The output of a robot's shoulder joint runs in a crossed roller bearing, 80 × 120 × 16. Its inner ring sits on an output flange against a rear shoulder, and your part clamps it from the front. Datum is the ring's front face. The flange's own face lies 2.5 mm behind it, between a Ø61 boss and the ring's Ø80 bore, with sixteen M3 threads, 9 mm deep, on a 71 mm circle. The outer ring turns relative to this one and begins at Ø99. In front, the spokes of a torque sensor come to within 3.5 mm of the datum. The bearing takes a tilting moment of 459 N m, which reverses. Once closed, the joint is not opened for years, so nothing may work loose. One per arm, 500 arms a year.

With 3.5 mm in front of the bearing, the part must be thin where it clamps and strong for its size. I turn it from 7075 tube and drill it.

The lip is 2.5 mm thick and reaches to Ø92. It presses on the inner ring only and stays 1 mm off the sensor's spokes. Inside the ring's bore the part thickens to 4.8 mm, which centres it and makes room for the screw heads. It ends 0.2 mm short of the flange's face, so the screws pull on the bearing first. At less than a tenth of their preload the slender ring has rolled through this gap, and its heel bears on the flange; the lip then gets a little under half of any further pull.

Tilt lifts the lip at the edge of the ring's bore, about Ø82, with 4 × 459 / (16 × 0.082) = 1.4 kN at the worst screw. The lip pivots on the heel, at Ø62, so this screw bears 1.4 × 10 / 4.5 = 3.1 kN, over three quarters of an M3's preload in class 12.9, which is about 4 kN. That is too much: even a torque wrench scatters by about a quarter, so a screw may start with only 3 kN, and it loses some of that as the joint settles. As drawn, the part can work loose. It must get 24 screws instead of 16, and the flange 24 threads on the same circle; the worst screw then bears 3.1 × 16 / 24 = 2.1 kN, and over 3 mm of metal stays between the heads' pockets. Every screw must still be tightened to its full torque with a torque wrench. Sunk heads leave a grip of only 1.6 mm, which stretches too little to hold preload by itself, so the screws come with thread lock.

CAD program (build123d, mm):

```python
"""Inner retainer. Its z runs along the joint's axis toward the flange; the bearing ring's front face lies at z = 18.5."""

import math
from dataclasses import dataclass, replace
from build123d import *

WIDE_SLIP = 0.06  # a side, between the pilot and the bearing ring's bore
CLEAR = {2: 2.4, 2.5: 2.9, 3: 3.4, 4: 4.5, 5: 5.5, 6: 6.6, 8: 9}
HEAD = {2: 3.8, 2.5: 4.5, 3: 5.5, 4: 7, 5: 8.5, 6: 10, 8: 13}
MOTOR_LEAD_ANGLE, BRAKE_LEAD_ANGLE = 90, 45
BEARING_W = 7
SPIGOT_H = 3
SEAL_W = 4
REAR_WALL, REAR_SHOULDER = 10, 1.5
TUBE_BEARING_W = 4
STANDOFF_L = 14
CUP_BOSS_T = 8.5
OUTPUT_BEARING_R = (40, 60)
OUTPUT_SHOULDER_R, OUTPUT_SHOULDER_T = 46, 2.5  # on both sides of its inner ring
CASE_BORE_R = 54
RETAINER_PILOT_H, RETAINER_GAP, OUTER_RETAINER_T = 2.5, 0.2, 4.5  # the gap lets each retainer clamp its ring
RETAINER_SCREWS = {"Inner": (35.5, (16, 11.25), 3), "Outer": (65, (12, 0), 4)}  # radius, pattern, thread
FLUTE_W = 9  # only the outer ring's retainer has flutes
CUP_PLATE_T = 1.5


@dataclass(frozen=True)
class Boards:
    r: float
    bore_r: float
    post_r: float
    post_m: float
    tracks: tuple  # radii of the output and motor encoder tracks
    amplifier_r: float
    amplifier_post_r: float
    amplifier_m: float
    amplifier_plug_r: float
    gauge_r: float  # of the gauge foil's headers
    bundle_r: float  # of the harness in the cable tube
    plugs: dict  # on the drive board: x, y, turn
    bus: tuple  # nets on the pins of its two bus plugs
    motor_pins: dict
    notches: tuple  # angles


LARGE_BOARDS = Boards(r=41, bore_r=13, post_r=33, post_m=3, tracks=(17.5, 24.5),
                      amplifier_r=39, amplifier_post_r=27, amplifier_m=3, amplifier_plug_r=21, gauge_r=32, bundle_r=3.8,
                      plugs=dict(tube=(-2, -30, 0), branch=(30.5, -3, 90), motor=(0, 23.5, 180), brake=(27.5, 16, 90), sensor=(19.5, 5, 90), winding=(20, 20.5, 90)),
                      bus=("+48V", "+48V", "+48V", "WRIST_48V", "+24V", "BRAKE_24V", "STOP_A", "STOP_B", "GND", "GND", "GND", "GND", "BUS_A", "BUS_B"),
                      motor_pins=dict(U=4, V=2, W=1), notches=(BRAKE_LEAD_ANGLE, MOTOR_LEAD_ANGLE))


@dataclass(eq=False)
class Drive:
    size: int
    m: float  # screws and dowels of the bolt circles
    screws: int  # in each of the three sets on the outer circle
    gear_r: float
    bolt_r: float
    spline_r: float
    spline_bolt_r: float
    pitch_r: float
    spline_w: float
    roller_w: float
    hat_w: float
    pilot_r: float
    rim_r: float
    rim_t: float
    spoke_t: float
    spoke_w: float
    slit_w: float
    window_corner: float
    hub_r: float
    hub_t: float
    hub_bolt_r: float
    hub_m: float
    output_t: float
    neck_r: float
    plate_t: float
    tube_r: float
    tube_bore_r: float
    tube_journal_r: float
    tube_bearing_r: float
    shaft_bore_r: float
    journal_r: float
    bearing_r: float
    spring_waves: int
    cam_seat_r: float
    seal_r: float
    rotor_bore_r: float
    air_gap_r: float
    stator_r: float
    stack: float
    overhang: float
    slots: int
    flange_t: float
    barrel_r: float
    web_bore_r: float
    web_t: float
    lead_slot: float
    brake_r: float
    brake_hub_r: float  # its bore
    brake_l: float
    brake_bolt_r: float
    brake_m: float
    lengths: dict  # of its screws
    boards: Boards
    ratio: int
    motor_torque: float
    brake_torque: float
    average: float  # the most that the gear bears on average
    peak: float  # and at start and stop
    spoke_taper: float = 0  # from the hub, where tilt bends the spokes most, down to the rim screws' heads
    efficiency: float = 0.7
    cup_l: float = 0  # of a cup gear, from its output face to the circular spline; the other gears are hats

    def __post_init__(self):
        self.turns = -self.ratio if self.cup_l else self.ratio + 1  # of the motor to one of the output: a cup is the output, a hat is fast to the motor housing
        self.rated = min(self.average, int(self.motor_torque * abs(self.turns) * self.efficiency))
        step = 360 / self.screws
        self.gear_screws, self.mount_screws = (self.screws, 0), (self.screws, step / 4)
        self.rim_screws = (self.screws, step / 2)  # driven through the gear's spare holes
        self.mount_dowel = (1, 180 - step / 4)
        self.shaft_bearing = (self.journal_r, self.bearing_r, BEARING_W)
        self.tube_bearing = (self.tube_journal_r, self.tube_bearing_r, TUBE_BEARING_W)
        self.bush_r, self.motor_ring_r, self.output_ring_r = self.tube_bore_r + 0.5, self.brake_hub_r - 0.5, self.tube_journal_r - 0.5
        self.z_spoke = self.spoke_t - SPIGOT_H
        self.z_output = self.hub_t + self.output_t
        self.z_spline = self.z_output + self.cup_l
        if self.cup_l:
            self.z_roller = self.hub_t + OUTPUT_SHOULDER_T
            self.z_retainer = self.z_roller + RETAINER_PILOT_H
            self.z_carrier = self.z_output + CUP_BOSS_T + 0.5
            self.z_motor = self.z_cam = self.z_spline + self.spline_w
            self.z_seal = self.z_motor + 1
            self.z_plate = self.z_seal + CUP_PLATE_T
            self.z_stack = self.z_plate + 1 + self.overhang
        else:
            self.z_roller = self.z_spline + self.spline_w
            self.z_cam = self.z_roller + 1
            self.z_hat = self.z_roller + self.roller_w
            self.z_motor = self.z_hat + self.hat_w
            self.z_seal = self.z_motor - 1
            self.z_plate = self.z_motor + SEAL_W
            self.z_stack = self.z_plate + 1.5 + self.overhang
        self.z_web = self.z_motor + self.flange_t
        self.z_stack_end = self.z_stack + self.stack
        self.z_wall = self.z_stack_end + self.overhang + 2
        self.z_bearing = self.z_wall + REAR_SHOULDER
        self.z_pilot = self.z_bearing + BEARING_W
        self.z_brake = self.z_wall + REAR_WALL
        self.z_hub_end = self.z_brake + 8
        self.z_rings = self.z_brake + self.brake_l
        self.z_tube_bearing = self.z_rings - TUBE_BEARING_W
        self.z_board = self.z_rings + STANDOFF_L

    def screw(self, use):
        return {"Hub": self.hub_m, "Brake": self.brake_m}.get(use, self.m), self.lengths[use]

    def dowel(self):
        return self.m, 2 * self.m + 2


D32 = Drive(size=32, m=5, screws=12, gear_r=71, bolt_r=66, spline_r=55, spline_bolt_r=50, pitch_r=40.6, spline_w=14, roller_w=24.4, hat_w=3.6,
            pilot_r=60, rim_r=54, rim_t=6, spoke_t=18, spoke_taper=3.5, spoke_w=28, slit_w=10.5, window_corner=6,
            hub_r=31, hub_t=16, hub_bolt_r=21, hub_m=8, output_t=20, neck_r=37, plate_t=7,
            tube_r=14, tube_bore_r=11, tube_journal_r=12.5, tube_bearing_r=16, shaft_bore_r=15.2, journal_r=20, bearing_r=26, spring_waves=5, cam_seat_r=21.5, seal_r=22.5,
            rotor_bore_r=31, air_gap_r=37.5, stator_r=50, stack=25, overhang=6, slots=24, flange_t=9, barrel_r=53, web_bore_r=54, web_t=8, lead_slot=12,
            brake_r=44, brake_hub_r=19, brake_l=19, brake_bolt_r=39, brake_m=4, lengths=dict(Hub=20, Spline=30, Gear=35, Rim=20, Mount=16, Brake=20),
            boards=LARGE_BOARDS, ratio=120, motor_torque=3.8, brake_torque=4, average=281, peak=459)
D40 = replace(D32, size=40, spline_r=67.5, spline_bolt_r=60, pitch_r=50.8, spline_w=17, cup_l=28.6, roller_w=16, output_t=21.4,
              ratio=160, efficiency=0.65, average=451, peak=500)
UP = (Align.CENTER, Align.CENTER, Align.MIN)


def sin(degrees):
    return math.sin(math.radians(degrees))


def cos(degrees):
    return math.cos(math.radians(degrees))


def polar(r, angle, z=0):
    return (r * cos(angle), r * sin(angle), z)


def angles(pattern):
    count, first = pattern
    return [first + 360 * k / count for k in range(count)]


def chamfered(points):
    """A closed outline in which each corner (r, z, c) is broken by c."""
    out = []
    for before, point, after in zip(points[-1:] + points[:-1], points, points[1:] + points[:1]):
        if len(point) == 2:
            out.append(point)
            continue
        for other in (before, after):
            share = point[2] / math.dist(point[:2], other[:2])
            out.append((point[0] + (other[0] - point[0]) * share, point[1] + (other[1] - point[1]) * share))
    return out


def section(points, plane=Plane.XZ):
    with BuildSketch(plane) as sketch:
        Polygon(*chamfered(list(points)), align=None)
    return sketch.sketch


def holes(r, pattern, d, z0, z1):
    with Locations(*[polar(r, a, min(z0, z1)) for a in angles(pattern)]):
        Cylinder(d / 2, abs(z1 - z0), align=UP, mode=Mode.SUBTRACT)


def flutes(d):
    with BuildSketch() as sketch:
        with PolarLocations(d.gear_r, *d.rim_screws):
            SlotCenterToCenter(2 * (d.gear_r - d.bolt_r), FLUTE_W)
    return sketch.sketch


def retainer_front_z(d, which):
    return d.z_roller - (OUTPUT_SHOULDER_T if which == "Inner" else OUTER_RETAINER_T)


def retainer_seat_z(d, which):
    return retainer_front_z(d, which) + RETAINER_SCREWS[which][2] + 0.2


def retainer_profile(d, which):
    front, back = retainer_front_z(d, which), d.z_retainer - RETAINER_GAP
    if which == "Inner":
        heel, pilot, lip = d.hub_r, OUTPUT_BEARING_R[0] - WIDE_SLIP, OUTPUT_SHOULDER_R
    else:
        heel, pilot, lip = d.gear_r - WIDE_SLIP, OUTPUT_BEARING_R[1] + WIDE_SLIP, CASE_BORE_R
    return [(lip, front, 0.3), (heel, front, 0.3), (heel, back, 0.3), (pilot, back, 0.3), (pilot, d.z_roller), (lip, d.z_roller, 0.3)]


d = D40
which = "Inner"

r, pattern, m = RETAINER_SCREWS[which]
with BuildPart() as part:
    revolve(section(retainer_profile(d, which)), Axis.Z)
    holes(r, pattern, CLEAR[m], 0, d.z_retainer)
    holes(r, pattern, HEAD[m] + 0.5, 0, retainer_seat_z(d, which))
    if which == "Outer":
        extrude(flutes(d), amount=d.z_retainer, mode=Mode.SUBTRACT)

result = part.part
```
